- Joins four ball blocks and a belt to the two upright bars that carry a work table.
- Datum: centre of the block pattern, on top of the blocks.
- Blocks: 34 mm wide, centred 42 mm each way along the travel and 38 mm across; M4 threads on a 26 mm square.
- Belt clamp below: M3 threads at -3 and 6 mm along, 4.2 mm across.
- Bars: 10 mm wide, 66 mm each side of centre, outside a fixed cover; M4 screws 22 and 63 mm each way along.
- Room: the cover's skirts run 9.5 mm above the datum; inside them, 50.5 to 57 mm each side of centre, its screw bosses run 11.5 mm above the datum.
- Rubber buffers, 10 mm wide, strike the end edges at mid-width, 4 mm above the datum.
- Load: 180 N down, perhaps all on one bar; belt pull 157 N.
- Indoors; 600 a year.

The bars stand outside the cover, so the plate must reach past the blocks to 71 mm each side. I make it 142 mm square, which also leaves 8 mm beyond the bars' outer screws.

Bending doesn't set the thickness. With all 180 N on one bar, 11 mm outside the block's edge, the stress is near 1.3 MPa. The screws set it: 8 mm gives the bars' M4 screws two diameters of thread, and leaves 3.5 mm under the sunk heads over the blocks. It also puts the buffers at mid-edge and passes 1.5 mm below the cover's skirts. The cover's screw bosses pass 3.5 mm above the plate, and the 4 mm heads of the outer block screws would strike them, so those heads are sunk, and the others alike.

The plate is milled from 6061-T6 in two set-ups, then tumbled and anodised.

The model, in CadQuery:

```python
"""Y carriage."""

import cadquery as cq

BOTH = (-1, 1)
CLEARANCE = {3: 3.4, 4: 4.5, 5: 5.5, 6: 6.6}
COUNTERBORE = {3: 6, 4: 7.5, 5: 9.5, 6: 11}

CLAMP_HOME = 40.5
RAIL_SCREW, RAIL_ALONG, RAIL_ACROSS = 4, 26, 26  # HGH15
TABLE_Y = 220
Y_RANGE = (-131, 276)  # buffer to buffer: the working travel, and 6 or more for homing and overrun
Y_MOTOR = (0, 535, 99)
RAIL_Y = 38
CLAMP = CLAMP_HOME + Y_RANGE[1]
MIDDLE = Y_MOTOR[1] - TABLE_Y
SPREAD = 42
PLATE_L = 142
PLATE_T = 8
SINK = 4.5
CHEEK_X = 66
CHEEK_T = 10

CLAMP_SCREWS = [(CLAMP - MIDDLE + s * 4.5, 4.2) for s in BOTH]
CHEEK_SCREWS = [(x, s * CHEEK_X) for s in BOTH for x in (-63, -22, 22, 63)]
BLOCK_SCREWS = [
    (i * SPREAD + m * RAIL_ALONG / 2, j * RAIL_Y + n * RAIL_ACROSS / 2)
    for j in BOTH for n in BOTH for i in BOTH for m in BOTH
]

carriage = (
    cq.Workplane("XY")
    .box(PLATE_L, 2 * CHEEK_X + CHEEK_T, PLATE_T, centered=(True, True, False))
    .edges("|Z")
    .fillet(1)
    .faces(">Z")
    .workplane(origin=(0, 0, PLATE_T))
    .pushPoints(BLOCK_SCREWS)
    .cboreHole(CLEARANCE[RAIL_SCREW], COUNTERBORE[RAIL_SCREW], SINK)
    .faces(">Z")
    .workplane(origin=(0, 0, PLATE_T))
    .pushPoints(CLAMP_SCREWS)
    .cboreHole(CLEARANCE[3], COUNTERBORE[3], 3.5)
    .faces(">Z")
    .workplane(origin=(0, 0, PLATE_T))
    .pushPoints(CHEEK_SCREWS)
    .hole(4)
)

result = carriage
```
